We need the base that ties the six legs of a desktop motion platform together. Take the centre of its top face as datum, x to the right.

Leg brackets stand at (±155, −124.1) mm, and at the same pair turned by 120° and 240°. Each has a 56 mm flange and four M6 screws on a 37 mm circle, the first on the x direction, turned with its pair. A foot sits under every screw head. A leg pushes or pulls with up to 260 N, leaning up to 40°.

Twelve 5 mm leads hang over the middle, some up to 9 mm below the datum, within about 90 mm of the centre. They leave in two bundles, three wide and two high, under 3.6 mm cable ties: one at (158, −5) running along x, one at (106, 82) running along y.

Bench space is 500 × 450 mm, indoors. Keep it light and cheap; 20 a year.

The feet stand under the bracket screws, so the base mainly holds the legs' spread. A leaning leg gives 260 N × sin 40° = 167 N sideways. On a rail 60 mm wide and 4 mm thick that is under 1 MPa of tension, so I choose 4 mm acrylic, at about 0.3 kg. How far a leg that pulls upward bends the sheet, and whether it cracks it, is to be tested. The laser cuts outline, window and holes in one go, with no tooling.

The outline runs 27 mm outside the bracket centres. That leaves 5 mm of sheet beyond the outermost 6.6 mm screw holes and makes the base 424 × 374 mm. 

The window lets the leads sag below the sheet. Its edge stays about 18 mm clear of the flanges, and its corners have a 15 mm radius, since sharp inner corners start cracks in acrylic. Two pairs of 5 mm holes, 17.9 mm apart, let a tie pass down on each side of a bundle.

The model, in CadQuery:

```python
"""Base frame. The origin is the centre of the underside; the brief's datum, the top face, lies at z = 4."""

import math
import cadquery as cq

BASE_LONG, BASE_SHORT = 310, 60  # between neighbouring bracket centres
SHEET = 4
BASE_RIM = 27
WINDOW_LONG, WINDOW_SHORT, WINDOW_R = 251, 33, 15
M6_CLEAR = 6.6
BASE_PCD = 37
LEAD_D = 5
TIE_W = 3.6
TIE_BITE = 0.3
ANCHOR_HOLE = 5
ANCHORS = [cq.Location((158, -5, 0)), cq.Location((106, 82, 0), (0, 0, 1), -90)]
ANCHOR_HALF = 1.5 * LEAD_D - TIE_BITE  # from the bundle's middle to the strap
ANCHOR_HOLE_Y = ANCHOR_HALF + math.sqrt(ANCHOR_HOLE**2 - TIE_W**2) / 2


def turn(angle):
    return cq.Location((0, 0, 0), (0, 0, 1), angle)


def points(places):
    return [p.toTuple()[0] for p in places]


def corners(front, other):
    """The six corners of a hexagon whose sides are front and other in turn, each turned with its front-like side."""
    apothem = (front + 2 * other) / (2 * math.sqrt(3))
    return [turn(120 * k) * cq.Location((side * front / 2, -apothem, 0)) for k in range(3) for side in (-1, 1)]


BASE_CORNERS = corners(BASE_LONG, BASE_SHORT)


def flange_holes(pcd):
    return [turn(90 * k) * cq.Location((pcd / 2, 0, 0)) for k in range(4)]


def plate(places, rim, pcd):
    holes = (
        cq.Workplane("XY")
        .pushPoints(points([p * hole for p in places for hole in flange_holes(pcd)]))
        .circle(M6_CLEAR / 2)
        .extrude(SHEET)
    )
    return cq.Workplane("XY").polyline(points(places)).close().offset2D(rim, "arc").extrude(SHEET).cut(holes)


window = (
    cq.Workplane("XY")
    .polyline(points(corners(WINDOW_LONG, WINDOW_SHORT)))
    .close()
    .extrude(SHEET)
    .edges("|Z")
    .fillet(WINDOW_R)
)

anchor_holes = (
    cq.Workplane("XY")
    .pushPoints(points([anchor * cq.Location((0, side * ANCHOR_HOLE_Y, 0)) for anchor in ANCHORS for side in (-1, 1)]))
    .circle(ANCHOR_HOLE / 2)
    .extrude(SHEET)
)

result = plate(BASE_CORNERS, BASE_RIM, BASE_PCD).cut(window).cut(anchor_holes)
```
